Each folding arm of a drone is kept level by a cross pin that slides behind it. Take the middle of the pin as datum.

- The pin runs in greased slots 4.0 mm wide in two aluminium cheeks. The cheeks lie from 6.5 to 11 mm either side of the middle. Travel is 11 mm, square to the pin.
- Two tails on the arm, 2.6 mm thick and centred 4.9 mm either side, press it against the slots' roofs with up to 57 N each.
- A finger knob goes on each end. It has a 4 mm locating bore 1 mm deep and takes an M2.5 screw. Each knob needs 0.2 mm of play to its cheek.
- A coil spring of 4.5 mm outside diameter pushes on the middle, round a 3 mm guide rod with an M2 end.
- Dust and rain reach it. Make 1,200 a year.

Brass slides well on greased aluminium and does not rust, so I turn the pin from C360 bar. A diameter of 3.92 mm runs freely in the 4 mm slots. The length follows from the knobs: 22 mm over the cheeks, plus 0.2 mm of play and 1 mm of locating bore at each end, makes 24.4 mm.

Both ends are tapped M2.5. The middle has a 5 mm wide flat, milled 1.4 mm from the axis. It seats the spring, and also lets the pin be held while the knob screws are tightened. An M2 thread crosses the pin there for the guide rod, with a countersunk mouth so the rod's shoulder sits on the flat.

Each tail's 57 N acts 3.85 mm from the cheek's centre, so the middle carries 0.22 N m. With flat and cross hole taken off, bending stress is about 47 MPa, modest for this brass.

The model, in build123d:

```python
"""Lock pin, along z from one end at z = 0; the brief's datum, its middle, is at z = 12.2, and the flat faces -x."""

import math
from build123d import *

M2, M2_5, M3, M6_FINE = 2, 2.5, 3, 6
TAP_DRILL = {M2: 1.6, M2_5: 2.05, M3: 2.5, M6_FINE: 5.25}
TAP_DEPTH, DRILL_DEPTH = 6.5, 8  # blind tapped holes
DRILL_POINT = 118
EDGE = 0.3  # chamfer on turned ends
BRACKET_W = 22
LOCK_PIN_D, KNOB_PLAY, KNOB_PILOT = 3.92, 0.2, 1
LOCK_PIN_L = BRACKET_W + 2 * (KNOB_PLAY + KNOB_PILOT)
FLAT_AT, FLAT_W, GUIDE_MOUTH_D = 1.4, 5, 2.3  # seats the spring, and holds the pin while its knobs are screwed on
UP = (Align.CENTER, Align.CENTER, Align.MIN)


def tapped_hole(size):
    """The room of a blind tapped hole, from z = 0 down."""
    core = TAP_DRILL[size] / 2
    point = core / math.tan(math.radians(DRILL_POINT / 2))
    with BuildPart() as room:
        with BuildSketch(Plane.XZ):
            Polygon((0, 0), (0, -DRILL_DEPTH - point), (core, -DRILL_DEPTH), (core, -TAP_DEPTH), (size / 2, -TAP_DEPTH), (size / 2, 0), align=None)
        revolve(axis=Axis.Z)
    return room.part


def tapped_rod(diameter, length, size):
    """A chamfered rod on z = 0, tapped at both ends."""
    with BuildPart() as rod:
        Cylinder(diameter / 2, length, align=UP)
        chamfer(rod.edges().filter_by(GeomType.CIRCLE), EDGE)
        with Locations(Pos(0, 0, length), Rot(180, 0, 0)):
            add(tapped_hole(size), mode=Mode.SUBTRACT)
    return rod.part


with BuildPart() as pin:
    add(tapped_rod(LOCK_PIN_D, LOCK_PIN_L, M2_5))
    with Locations(Pos(-FLAT_AT, 0, LOCK_PIN_L / 2) * Rot(0, -90, 0)):
        Box(FLAT_W, LOCK_PIN_D, LOCK_PIN_D, align=UP, mode=Mode.SUBTRACT)
        CounterSinkHole(M2 / 2, GUIDE_MOUTH_D / 2, counter_sink_angle=90)

result = pin.part
```
